Two leaf chains lift a fork carriage, each over a sheave on top of the ram. Design the sheave; 120 a year.

Datum is the shaft's shoulder, measured outward along the shaft. Two sealed ball bearings, 30 x 62 x 16, sit side by side from 0 to 32 mm. The chain's middle is at 16 mm. The crosshead's thick part ends at -6 mm, and a cable pulley starts at 56 mm. A keeper lies 58 mm above the axis. The chain has 15.875 mm pitch, is 15 mm deep and about 17 mm wide over its plates, with pins standing a little farther out. Its two strands hang 90 mm apart, centre to centre. Each pulls with 5.6 kN at rated load, and the sheave turns at about 12 rpm. The chain must stay on when it goes slack. Dusty hall, oily chain.

Strands 90 mm apart with a chain 15 mm deep ask for a tread of about 90 - 15 = 75 mm. But leaf chain asks for a tread of at least five pitches, 5 x 15.875 = 79.4 mm, and 75 mm would miss that by 4.4 mm. So I take 80 mm. Over 62 mm bearings that leaves a 9 mm wall, enough for C45 under 11.3 kN. The strands then hang 80 + 15 = 95 mm apart, so I ask the designers of the mast and the carriage to move their chain anchors 2.5 mm farther from the ram's axis, from 45 to 47.5 mm.

The groove is 22 mm wide, which clears the pins. Flanges of 100 mm diameter stand 10 mm above the tread, so a slack chain stays between them, and the keeper is still 8 mm away. The chain's back runs 40 + 15 = 55 mm from the axis, 3 mm under the keeper. The groove's middle lies over the middle of the bearing pair, so both carry the same 5.6 kN.

The outer rings turn under a load that stands still, so they would creep in a loose bore. The bore is 61.98 mm, a light press fit. A 3 mm shoulder holds the inboard side and a circlip in a 65 mm groove the other.

The whole is 41 mm wide and starts 3 mm clear of the crosshead. Tread, bore and circlip groove are turned in one chucking, which keeps the chain running true. It is blackened; the chain's oil does the rest.

The part in build123d (millimetres):

```python
"""Chain sheave. z = 0 is its inboard face, 3 mm inboard of the shaft's shoulder; z points outward."""

from functools import cache
from build123d import *

SHEAVE_D = 100
SHEAVE_TREAD = 80  # at least five pitches of the chain, 79.4
SHEAVE_W = 41
SHEAVE_GROOVE = (8, 30)
SHEAVE_BEARING, SHEAVE_SHOULDER, CLIP_GROOVE = (30, 62, 16), 3, (65, 2.15)  # 6206 and DIN 472
CLIP_Z = SHEAVE_SHOULDER + 2 * SHEAVE_BEARING[2]
BASE = (Align.CENTER, Align.CENTER, Align.MIN)
CUT = Mode.SUBTRACT


def round_bar(d, z0, z1, place=Location(), mode=Mode.ADD):
    with Locations(place * Pos(0, 0, min(z0, z1))):
        Cylinder(d / 2, abs(z1 - z0), align=BASE, mode=mode)


def turned(points, edge=0.0, place=Location(), mode=Mode.ADD):
    """Revolves (diameter, z) corners about z; square outer corners off the axis get a chamfer of edge."""
    pts = [Vector(d / 2, z) for d, z in points]
    hand = sum(a.cross(b).Z for a, b in zip(pts, [*pts[1:], pts[0]]))
    section = []
    for a, p, b in zip([pts[-1], *pts], pts, [*pts[1:], pts[0]]):
        come, go = (p - a).normalized(), (b - p).normalized()
        broken = edge and p.X > 0 and come.cross(go).Z * hand > 0 and abs(come.dot(go)) < 0.01 and min((p - a).length, (b - p).length) > 2.2 * edge
        section += [p - come * edge, p + go * edge] if broken else [p]
    revolve(place * Face(Wire.make_polygon([(p.X, 0, p.Y) for p in section])), Axis(place), mode=mode)


@cache
def make_chain_sheave():
    bore, (low, high), (groove, width) = SHEAVE_BEARING[1] - 0.02, SHEAVE_GROOVE, CLIP_GROOVE
    with BuildPart() as sheave:
        turned([(bore - 6, 0), (SHEAVE_D, 0), (SHEAVE_D, SHEAVE_W), (bore, SHEAVE_W), (bore, SHEAVE_SHOULDER), (bore - 6, SHEAVE_SHOULDER)], 1)
        turned([(SHEAVE_TREAD, low), (SHEAVE_D + 2, low), (SHEAVE_D + 2, high), (SHEAVE_TREAD, high)], mode=CUT)
        round_bar(groove, CLIP_Z, CLIP_Z + width, mode=CUT)
    return sheave.part


result = make_chain_sheave()
```
